When a cabinet's side panel is off, fingers must not reach the 120 V connections on one of its walls. Measured from the centre of that group, terminals, filter, breaker and gland lie within 112 mm to the left and right and 73 mm up and down, and their wires stand up to 65 mm off the wall. Four M4 studs, 8 mm proud, are 140 mm to each side and 60 mm above and below the centre. A lead about 6 mm thick leaves downward, close to the wall, 110 mm left of centre. The part needs its own earth connection, an M5 stud welded to its front. It comes off only for service, and carries no load but a hand's. 150 are made each year.

A five-sided box does this, and it should be light to handle and easy to earth. I choose 2 mm aluminium 5052-H32: it bends without cracking, and left bare it takes a welded earth stud with no masking.

The box is 260 x 170 mm and 80 mm high, so 13 mm remain above the wires. Left and right, the sides turn outward into 18 mm lips with 5 mm holes that drop over the four studs. The upper and lower sides have no lips and stop 0.5 mm off the wall, so they don't hold the lips away from it. All four sides are folded from one blank. The corners stay open by about 3 mm, too narrow for a finger, which saves welding.

The lower side has a notch for the lead, 10 mm wide and 14 mm high, open toward the wall. The cover can thus be lifted off without unplugging anything in the lead. The notch takes rubber edging 1.5 mm thick. Inside the edging it is 7 x 12.5 mm, which passes the 6 mm lead and leaves at most 6.5 mm beside it, too narrow for a finger. A roomier notch of 14 x 20 mm would let a small finger in: its edging leaves it 11 mm wide and 18.5 mm high, and with the lead in place 12.5 mm of the height stays free.

The model, in OpenSCAD:

```openscad
// Mains cover. The wall is the plane z = 0, with the group's centre at the origin; y points up.

$fn = 96;
eps = 0.01;

T = 2;  // thickness
R = 2;  // inner bend radius
MID = T / 2;
BEND = R + T;
COVER = [260, 170, 80];
COVER_LIP = 18;
COVER_NOTCH_X = -110;
COVER_NOTCH = [28, 10];  // a whole slot, half of it beyond the wall; too narrow for a finger
COVER_STUDS = [COVER[0] + COVER_LIP + 2, COVER[1] - 50];

x = COVER[0] / 2 - MID;
y = COVER[1] / 2 - MID;
z = COVER[2] - MID;
lip = COVER[0] / 2 + COVER_LIP;

function unit(v) = v / norm(v);
function left(v) = [-v[1], v[0]];

// A square corner at p, from direction u to v, at d to the left of the middle line.
function corner(p, u, v, d) =
    let (r = R + MID, c = p + r * (v - u), rd = r - sign(cross(u, v)) * d, n = $fn / 4)
    [for (i = [0 : n]) c + rd * (sin(90 * i / n) * u - cos(90 * i / n) * v)];

// One face of the sheet, at d to the left of the middle line.
function face(points, d) =
    let (
        n = len(points) - 1,
        dirs = [for (i = [0 : n - 1]) unit(points[i + 1] - points[i])]
    )
    concat(
        [points[0] + d * left(dirs[0])],
        [for (i = [1 : n - 1]) each corner(points[i], dirs[i - 1], dirs[i], d)],
        [points[n] + d * left(dirs[n - 1])]
    );

// The section of a bent sheet, from the square corners of its middle line.
module section(points) {
    a = face(points, MID);
    b = face(points, -MID);
    polygon(concat(a, [for (i = [len(b) - 1 : -1 : 0]) b[i]]));
}

module slot(size) {
    hull()
        for (s = [-1, 1])
            translate([s * (size[0] - size[1]) / 2, 0])
                circle(d = size[1]);
}

difference() {
    union() {
        rotate([90, 0, 0])
            linear_extrude(height = COVER[1] - 2 * BEND, center = true)
                section([[-lip, MID], [-x, MID], [-x, z], [x, z], [x, MID], [lip, MID]]);
        rotate([90, 0, 90])
            linear_extrude(height = COVER[0] - 2 * BEND, center = true)
                section([[-y, 0.5], [-y, z], [y, z], [y, 0.5]]);
    }

    // way out for the supply's lead
    translate([COVER_NOTCH_X, MID - COVER[1] / 2, 0])
        rotate([90, 0, 0])
            linear_extrude(height = T + 2 * eps, center = true)
                rotate(90)
                    slot(COVER_NOTCH);

    for (sx = [-1, 1], sy = [-1, 1])
        translate([sx * COVER_STUDS[0] / 2, sy * COVER_STUDS[1] / 2, -eps])
            cylinder(h = T + 2 * eps, r = 5 / 2);
}
```
